A syringe pump's barrel must not follow when the plunger is withdrawn, so this part holds its flange against the left face of a fixed block with up to 159 N; 400 are needed a year, in a place that gets wet. From the middle of that face at deck level, the block is 80 mm wide and 35 mm high with a 120 degree V whose apex is 24.5 mm up, and carries an M4 stud with a knob on each side, 12 mm behind the face and 23.5 mm up. Flanges are 1.5 to 5 mm thick, the largest 54 mm wide and centred 51.6 mm up; two 6 mm rods at y = ±29 and a 7.94 mm screw at y = 0 pass through 12 mm up, and with a 3.5 mm flange only 2 mm remains in front of it at the end of the stroke.

Two millimetres of room calls for thin sheet, so the plate is 1.52 mm thick. It spans the block's width, repeats the V so that the barrel drops in, and has holes of 7.5 and 10 mm for rods and screw.

Thin and 80 mm wide, it works hard. If its ends are free to turn, 159 N gives about 2,400 N mm in the middle, where the V and the screw's hole leave 13.5 mm of height: roughly 460 MPa. Ordinary stainless would stay bent, so I use 420, cut and bent soft, then hardened. It will still flex a little.

A tab at each end, 13 mm high, runs back along the block's side under a knob. Its slot lets the plate close on thin flanges and open for thick ones. The tabs stand 80.4 mm apart, so the bracket slides freely until the knobs spring them onto the block.

The model, in CadQuery:

```python
"""Flange bracket. The origin lies on the deck, in the plate's outer face. The knobs spring its two tabs onto the holder's sides."""

from math import radians, tan
import cadquery as cq

SHEET, BEND_R, HARD_BEND_R = 1.52, 1.52, 2.3  # inner radii in 304 and in 420
BEND_OUT = BEND_R + SHEET
CLEAR_M4 = 4.5
AXIS_H = 12
BLOCK_W = 80
ROD_Y = (-29, 29)
HOLDER_H = 35
HOLDER_R = 4
VEE_SLOPE = 30
VEE_H = 24.5
PUSHER_LIFT = 1
BARREL_FLANGE_T = 3.5
DRIVE_HOLES, SLIDE = [(ROD_Y[0], 7.5), (0, 10), (ROD_Y[1], 7.5)], 3  # y and size of the ways for rods and lead screw
BRACKET_TAB_L, BRACKET_TAB_H, BRACKET_PLAY, BRACKET_KNOB = 31.5, 13, 0.4, (12, 23.5)


def vee(apex, slope=VEE_SLOPE, reach=30):
    """The corners of a V that opens upward from its apex."""
    rise = apex + reach * tan(radians(slope))
    return (0, apex), (reach, rise), (-reach, rise)


def angle_section(plane, x, y, r=BEND_R, t=SHEET):
    """Sheet bent square: the outer corner is the origin, and the legs reach to x and to y."""
    out = r + t
    return (
        plane.moveTo(x, 0)
        .lineTo(out, 0)
        .tangentArcPoint((0, out), relative=False)
        .lineTo(0, y)
        .lineTo(t, y)
        .lineTo(t, out)
        .tangentArcPoint((out, t), relative=False)
        .lineTo(x, t)
        .close()
    )


knob_x, inside = SHEET + BARREL_FLANGE_T + BRACKET_KNOB[0], (BLOCK_W + BRACKET_PLAY) / 2

tab = (
    angle_section(
        cq.Workplane("XY", origin=(0, -inside - SHEET, BRACKET_KNOB[1])),
        SHEET + BRACKET_TAB_L, 2 * BEND_OUT, HARD_BEND_R,
    )
    .extrude(BRACKET_TAB_H / 2, both=True)
    .edges("|Y and >X")
    .fillet(2)
)
slot_travel = SLIDE + BARREL_FLANGE_T + 1
slot_x = knob_x + SLIDE - slot_travel / 2
tab = tab.cut(
    cq.Workplane("XZ", origin=(slot_x, -inside, BRACKET_KNOB[1]))
    .slot2D(slot_travel + CLEAR_M4, CLEAR_M4)
    .extrude(SHEET)
)
tabs = tab.mirror("XZ", union=True)  # the rear tab and its slot

plate = (
    cq.Workplane("YZ", origin=(0, 0, PUSHER_LIFT))
    .rect(2 * (inside - HARD_BEND_R), HOLDER_H - PUSHER_LIFT, centered=(True, False))
    .extrude(SHEET)
    .edges("|X and >Z")
    .fillet(HOLDER_R)
    .cut(cq.Workplane("YZ").polyline(vee(VEE_H)).close().extrude(SHEET))
)
for y, d in DRIVE_HOLES:
    plate = plate.cut(cq.Workplane("YZ").center(y, AXIS_H).circle(d / 2).extrude(SHEET))

result = plate.union(tabs)
```
